Of the two side plates of a robot's upper arm, this one is driven: the shoulder servo turns it, and it holds the elbow servo's output. Both ends mate with 20 mm disc horns, 162 mm apart, each with four M3 threads on a 14 mm circle and a centre screw whose 5.6 mm head stands 2.4 mm proud. With u from shoulder to elbow and v to the front, M3-tapped spacers to the other side plate meet it at (45, -15), (81, -10) and (132.5, -15) mm. The shoulder gives up to 3.2 N m and the elbow 1.75, while the swivel under the arm can twist it with 1 N m; the shoulder's axis lies 23.5 mm above a deck that the plate passes over, the plate's weight counts against the payload, leads run along it and may be tied to it, and 200 a year are wanted.

At stall each shoulder horn screw passes 3.2 / (4 × 0.007) = 114 N. Acrylic would creep under that clamp, so the plate is aluminium 5052, laser-cut and anodised black.

The ends are solid discs of 19 mm radius, which pass 4.5 mm above the deck. A 6.4 mm hole in each clears the horn's centre screw. Between them the back is straight and the front is drawn in to a 17 mm waist. Two windows leave rails 4 mm wide, with an 8 mm web at mid-length for the middle spacer.

In its own plane this is ample: with both servos stalled, the waist carries (3200 + 1750) / 2 = 2475 N mm, which gives 2475 × 8.5 / 1046 = 20 MPa. The twist decides. It bends the rails flatwise, where stress falls with the square of the thickness, so I take 3 mm instead of 2 and round the windows' corners to 3 mm.

Small bosses carry the outer spacers' holes, and two 3 mm eyes can take cable ties. Where these bosses and eyes run into the rails, they would leave eight sharp inner corners, in the very rails that the twist bends, so each of these corners is rounded to 1 mm.

The model, in build123d:

```python
"""Far upper arm."""

import math
from build123d import *

THICK_METAL = 3  # aluminium 5052, this thick because the swivel twists the rails
M3_CLEAR = 3.4
HORN_CIRCLE = 14
HORN_HOLES = [(HORN_CIRCLE / 2 * math.cos(math.radians(a)), HORN_CIRCLE / 2 * math.sin(math.radians(a))) for a in range(45, 360, 90)]
HEAD_CLEAR = 6.4  # passes the head of the horn's centre screw
UPPER_L = 162
END_R = 19
UPPER_WAIST, UPPER_BEND, RAIL, WEB, WINDOW_R = -2, 60, 4, 8, 3
UPPER_SPACERS = [(45, RAIL - END_R), (UPPER_L / 2, -10), (132.5, RAIL - END_R)]
EYES, EYE_R, EYE_HOLE = [(46.5, 1.5), (104.5, -1.2)], 3.5, 3  # for cable ties
ROOT_R = 1  # where bosses and eyes run into the twisted rails


def polar(centre, radius, angle):
    return Vector(centre) + Vector(radius, 0).rotate(Axis.Z, angle)


def tangent_angle(a, b, reach):
    """Direction of the radius from a to a common tangent of two circles; reach is the sum of their radii if it crosses between them, else the difference."""
    between = Vector(b) - Vector(a)
    return math.degrees(math.atan2(between.Y, between.X) + math.acos(reach / between.length))


def holes(places, diameter=M3_CLEAR):
    with BuildSketch(mode=Mode.PRIVATE) as sketch:
        with Locations(*places):
            Circle(diameter / 2)
    return sketch.sketch


def horn_seat(*axes):
    """Four holes on the 14 mm circle of a 25T disc horn, and room for its centre screw."""
    with BuildSketch(mode=Mode.PRIVATE) as sketch:
        with Locations(*axes):
            Circle(HEAD_CLEAR / 2)
            with Locations(*HORN_HOLES):
                Circle(M3_CLEAR / 2)
    return sketch.sketch


def waisted_link(length, waist, bend, inset=0):
    """Two round ends, a straight back, and a front that is drawn in to v = waist by an arc of radius bend."""
    end, hollow = END_R - inset, (length / 2, waist + bend)
    angle = tangent_angle((0, 0), hollow, END_R + bend)
    a, b = polar((0, 0), end, angle), polar(hollow, -bend - inset, angle)
    with BuildSketch(mode=Mode.PRIVATE) as sketch:
        with BuildLine():
            ThreePointArc((0, -end), (-end, 0), a)
            Line(a, b)
            ThreePointArc(b, (length / 2, waist - inset), (length - b.X, b.Y))
            Line((length - b.X, b.Y), (length - a.X, a.Y))
            ThreePointArc((length - a.X, a.Y), (length + end, 0), (length, -end))
            Line((length, -end), (0, -end))
        make_face()
    return sketch.sketch


def upper_arm_outline():
    with BuildSketch(mode=Mode.PRIVATE) as windows:
        add(waisted_link(UPPER_L, UPPER_WAIST, UPPER_BEND, RAIL))
        add(holes([(0, 0), (UPPER_L, 0)], 2 * END_R), mode=Mode.SUBTRACT)
        with Locations((UPPER_L / 2, 0)):
            Rectangle(WEB, 2 * END_R, mode=Mode.SUBTRACT)
        fillet(windows.vertices().filter_by(lambda v: END_R / 3 < v.X < UPPER_L - END_R / 3 and not WEB < abs(v.X - UPPER_L / 2) < UPPER_BEND / 2), WINDOW_R)
        add(holes(UPPER_SPACERS[::2], 2 * RAIL), mode=Mode.SUBTRACT)
        add(holes(EYES, 2 * EYE_R), mode=Mode.SUBTRACT)
    with BuildSketch(mode=Mode.PRIVATE) as sketch:
        add(waisted_link(UPPER_L, UPPER_WAIST, UPPER_BEND))
        add(windows.sketch, mode=Mode.SUBTRACT)
        add(holes(UPPER_SPACERS), mode=Mode.SUBTRACT)
        add(holes(EYES, EYE_HOLE), mode=Mode.SUBTRACT)
    return sketch.sketch


with BuildPart() as plate:
    with BuildSketch():
        add(upper_arm_outline())
        add(horn_seat((0, 0), (UPPER_L, 0)), mode=Mode.SUBTRACT)
    extrude(amount=THICK_METAL)
    roots = plate.edges().filter_by(Axis.Z).filter_by(lambda e: any(EYE_R - 0.1 < math.dist((e.center().X, e.center().Y), at) < RAIL + 0.1 for at in UPPER_SPACERS[::2] + EYES))
    fillet(roots, ROOT_R)

result = plate.part
```
